A toy drone is switched on with a thumb through its roof. This part passes the push to a switch inside and springs back.

Datum: top of the switch's plunger, on its axis; heights upward.

- Switch: 3 N, 0.25 mm travel.
- The roof is ABS, 0.95 mm thick and slightly domed. Its outside is 5.1 mm up at the axis.
- Roof opening: round, 9.8 mm, with a neck 3 mm wide that runs 6.6 mm toward the nose from the axis.
- Fixing point under the roof: a seat 5 x 4 mm, 4.3 mm up and 12 mm toward the nose. A peg of 2.4 x 1.2 mm stands 1.4 mm down from it.
- The switch must not be loaded at rest.
- Dry indoor use, 200,000 pieces a year.

A button on its own spring would be two pieces, so the key hangs on a leaf moulded with it. ABS matches the roof and glues to it. A 2.5 x 1.3 mm hole in the leaf's end fits over the peg.

The disc is 9 mm across, which leaves 0.4 mm all round, and stands 0.25 mm proud so that a thumb finds it. It is hollowed from below to a 0.95 mm top, since a solid disc would sink as it cools.

A 1.6 mm stem ends 0.3 mm above the plunger, so the full stroke is 0.3 + 0.25 = 0.55 mm. The leaf is 2 mm wide and 1.1 mm thick and bends over the 3.5 mm between seat and neck. With ABS at 2.2 GPa the stroke takes about 1.1 N at a 10 mm lever. The stress is 6 x 1.1 x 10 / (2 x 1.1²) = 27 MPa, which ABS bears for short presses. The thumb feels about 4 N with the switch.

The part in FreeCAD (millimetres):

```python
"""Power key. Drawn where it lies in the roof, with the nose toward -y and the top of the switch's plunger at (0, 19.5, 28.1). It swings on a leaf whose end sits on a peg of the shell."""

import math

import FreeCAD as App
import Part
from FreeCAD import Vector

WALL = 0.92
DRAFT = 0.6
RIM_Z = 25
CROWN_RISE, CROWN_SPAN = 9.3, (109, 88)
CROWN_ACROSS, CROWN_ALONG = (0, 1.2, 1.1, 1.2, 0), (0, 1.4, 0.8, 1.4, 0)  # control heights, as shares of the rise
ROOF = 0.95
TOP_Z = 36
RECESS = 0.5
KEY_Y = 19.5
KEY_D = 9
KEY_PROUD = 0.25
KEY_NECK, KEY_NECK_Y = 2.2, 13
KEY_SEAT, KEY_SEAT_Y, KEY_SEAT_Z, KEY_PEG = (5, 4), 7.5, 32.4, (2.4, 1.2)  # its leaf is fixed under the roof
KEY_LEAF, KEY_STEM_D, KEY_GAP = 1.1, 1.6, 0.3  # the stem stands clear of the switch
BOARD = (19.6, 56, 0.8)
BOARD_Z = 25.4
SWITCH_H = 1.9
BOARD_TOP = BOARD_Z + BOARD[2]


def drafted_disc(d, z0, z1, angle=DRAFT):
    """A disc about the key's axis, true to size at z0, drawn to z1. It narrows on the way by the angle, or widens if that is negative."""
    inset = (z1 - z0) * math.tan(math.radians(angle))
    return Part.makeCone(d / 2, d / 2 - inset, z1 - z0, Vector(0, KEY_Y, z0))


def crown(drop=0):
    """All that lies under the pillow-shaped top, lowered by drop."""
    surface = Part.BezierSurface()
    surface.increase(4, 4)
    for i, a in enumerate(CROWN_ACROSS):
        for j, b in enumerate(CROWN_ALONG):
            surface.setPole(i + 1, j + 1, Vector((i / 4 - 0.5) * CROWN_SPAN[0], (j / 4 - 0.5) * CROWN_SPAN[1], RIM_Z - drop + CROWN_RISE * a * b))
    return surface.toShape().extrude(Vector(0, 0, -30))


def key_outline(z0, z1):
    """The power key's disc and neck, drafted from z0 to z1."""
    height = z1 - z0
    inset = height * math.tan(math.radians(DRAFT))
    half, back = KEY_NECK / 2, KEY_NECK_Y + KEY_D / 2
    # The wedge tapers along its own y, which is then turned up to z
    neck = Part.makeWedge(-half, 0, -back, -back, -half + inset,
                          half, height, -KEY_NECK_Y, -KEY_NECK_Y - inset, half - inset)
    neck.rotate(Vector(0, 0, 0), Vector(1, 0, 0), 90)
    neck.translate(Vector(0, 0, z0))
    return drafted_disc(KEY_D, z0, z1).fuse(neck).removeSplitter()


def rounded_plate(length, width, radius, z):
    """A plate as thick as the leaf, centred on the seat, with rounded corners."""
    plate = Part.makeBox(length, width, KEY_LEAF, Vector(-length / 2, KEY_SEAT_Y - width / 2, z))
    return plate.makeFillet(radius, [e for e in plate.Edges if e.BoundBox.ZLength > KEY_LEAF / 2])


under = KEY_SEAT_Z - KEY_LEAF
key = key_outline(under, TOP_Z).common(crown())
proud = drafted_disc(KEY_D - 0.4, KEY_SEAT_Z, TOP_Z).common(crown(-KEY_PROUD)).cut(crown(RECESS))
key = key.fuse(proud).removeSplitter()
key = key.cut(drafted_disc(KEY_D - 2 * WALL, under, TOP_Z).common(crown(ROOF - KEY_PROUD)))

# Stem and leaf
stem = drafted_disc(KEY_STEM_D, BOARD_TOP + SWITCH_H + KEY_GAP, TOP_Z, -DRAFT).common(crown(RECESS))
key = key.fuse(stem).removeSplitter()
tongue_w = KEY_NECK - 0.2
tongue = Part.makeBox(tongue_w, KEY_NECK_Y - KEY_SEAT_Y + 0.5, KEY_LEAF, Vector(-tongue_w / 2, KEY_SEAT_Y, under))
leaf = rounded_plate(*KEY_SEAT, 0.5, under).fuse(tongue)
leaf = leaf.cut(rounded_plate(KEY_PEG[0] + 0.1, KEY_PEG[1] + 0.1, 0.3, under)).removeSplitter()
key = key.fuse(leaf).removeSplitter()

result = key
Part.show(result)
```
